A running humanoid's battery comes out through its lower back. One person must open this door with one hand tool. Datum: hip axis and middle plane; x forward, z up.

- Pack: rear face at x = -88, from z = 222 to 372, 140 mm wide. A 12 mm power button stands 4 mm proud at y = 0, z = 342 and must work with the door shut.
- Pack clamp: a metal bow 6 mm thick and 20 mm high, centred at z = 297. It lies behind the pack with its rear face at x = -96.5. Its feet rest on the frame's edges at x = -62, y = ±92, where the frame has M4 threads. It has to come away with the door.
- Neighbouring covers: back cover from z = 405.6, front cover from x = 0.3.

The pack's 150 N in a landing goes through the clamp, not the door. Twenty a year.

The door needs only two screws if they also hold the clamp. Each M4 passes a steel sleeve in the door's post and the clamp's 6 mm foot into the frame. The pack's push to the rear pulls the feet off the frame, and 75 N a side reaches each screw head through whatever lies between. On bare nylon that is only about 3 MPa, but nylon creeps under a tight screw and lets it work loose. So each post has a 6.1 mm hole with the sleeve bonded in, 6 mm outside and 4.5 mm inside, reaching 4 mm from the foot to a flange 7.5 mm across and 1 mm thick under the head. The door's 13 mm posts are cut away over the last 6.3 mm, which leaves 3.7 mm of nylon under the flange. The sleeve stands 0.3 mm proud of it and meets the foot even if the print comes out a little thick. Metal alone carries the pack, and the M4 x 20 has 9 mm of thread in the frame.

On the inside, a flat 110 × 20 mm seat reaches forward to x = -96.5. The bow is bonded to it, and door and clamp lift off together.

An 18 mm hole lets a finger reach the power button, 6 mm larger than the button itself.

The shell wraps round the sides to x = -0.3, where it meets the front cover with a 0.6 mm seam. A wall of 2 mm is enough, as the door, with its posts sleeved, carries only itself and the bow. It is printed in PA12 and painted, since a mould would not pay at 20 a year.

CAD program (FreeCAD, mm):

```python
"""Battery door."""

import math
import FreeCAD as App
import Part
from FreeCAD import Vector

COUNTERBORE = 8
SHELL = 2
SEAM = 0.6
DECK_Z = (210, 222)
CAGE_Y = (88, 96)
CAGE_X = (-62, 50)
BATTERY = (120, 140, 150)
BATTERY_X = -28
BATTERY_BACK = BATTERY_X - BATTERY[0] / 2
BATTERY_BUTTON = (0, 120, 6)
CLAMP_Z = DECK_Z[1] + BATTERY[2] / 2
CLAMP_BOW = (6, 20)
DOOR_GAP = 2.5
TORSO_RINGS = [([(92, 50, 223), (56, 110, 223), (-62, 110, 223), (-99, 76, 223)], 0.12),
               ([(130, 50, 484), (62, 130, 540), (-64, 130, 540), (-103, 82, 520)], 0.12),
               ([(133, 52, 492), (58, 152, 562), (-62, 152, 562), (-103, 84, 545)], 0.12),
               ([(118, 54, 596), (56, 154, 610), (-62, 154, 610), (-101, 84, 605)], 0.12),
               ([(96, 50, 656), (48, 147, 656), (-54, 147, 656), (-95, 78, 656)], 0.15)]
DOOR_TOP = 405
COVER_BOSS = 13
GRIP, SUNK = CLAMP_BOW[0] + 4, 70
FINGER_HOLE = 18
# A steel sleeve, 6 x 4.5 and 4 long under a flange 7.5 x 1, is bonded in each post. It stands proud of the nylon, so that metal alone holds the clamp.
SLEEVE_HOLE, SLEEVE_PROUD = 6.1, 0.3


def plug(y, d, start, end):
    """A cylinder between two stations of a door screw's axis, which runs from the joint face to the head."""
    return Part.makeCylinder(d / 2, end - start, Vector(CAGE_X[0] - start, y, CLAMP_Z), Vector(-1, 0, 0))


def ring(corners, share, inset=0, rise=0):
    """A section of the torso: eight facets with blended corners."""
    left = [Vector(x - math.copysign(inset * f, x), y - inset * g, z + rise)
            for (x, y, z), f, g in zip(corners, (1, 0.5, 0.5, 1), (0.4, 1, 1, 0.4))]
    points = left + [Vector(p.x, -p.y, p.z) for p in reversed(left)]
    edges = []
    for before, point, after in zip(points[-1:] + points, points, points[1:] + points[:1]):
        blend = Part.BezierCurve()
        blend.setPoles([point + (before - point) * share, point, point + (after - point) * share])
        edges.append(blend.toShape())
        edges.append(Part.LineSegment(point + (after - point) * share, after + (point - after) * share).toShape())
    return Part.Wire(edges)


def torso_body(inset=0):
    past = [-bool(inset)] + [0] * (len(TORSO_RINGS) - 2) + [bool(inset)]
    return Part.makeLoft([ring(*r, inset, rise) for r, rise in zip(TORSO_RINGS, past)], True, True)


# The part of the torso's shell behind the seam
door = torso_body().cut(torso_body(SHELL))
door = door.common(Part.makeBox(200 - SEAM / 2, 400, DOOR_TOP - 200, Vector(-200, -200, 200)))

# Screw bosses that end in the door's wall
within = torso_body(SHELL / 2)
screw_y = [y * sum(CAGE_Y) / 2 for y in (1, -1)]
for y in screw_y:
    door = door.fuse(plug(y, COVER_BOSS, CLAMP_BOW[0] + SLEEVE_PROUD, GRIP + SUNK).common(within))
for y in screw_y:
    door = door.cut(plug(y, COUNTERBORE, GRIP, GRIP + SUNK))
    door = door.cut(plug(y, SLEEVE_HOLE, 0, GRIP))

# the clamp's bow is bonded here
seat = BATTERY_BACK - DOOR_GAP - CLAMP_BOW[0]
pad = Part.makeBox(2, 110, CLAMP_BOW[1], Vector(seat - 2, -110 / 2, CLAMP_Z - CLAMP_BOW[1] / 2))
pad = pad.makeFillet(6, [e for e in pad.Edges if abs(e.Length - 2) < 1e-6])
door = door.fuse(pad)

finger_hole = Part.makeCylinder(FINGER_HOLE / 2, BATTERY_BACK + 200,
                                Vector(-200, BATTERY_BUTTON[0], DECK_Z[1] + BATTERY_BUTTON[1]), Vector(1, 0, 0))
door = door.cut(finger_hole)

result = door
Part.show(result)
```
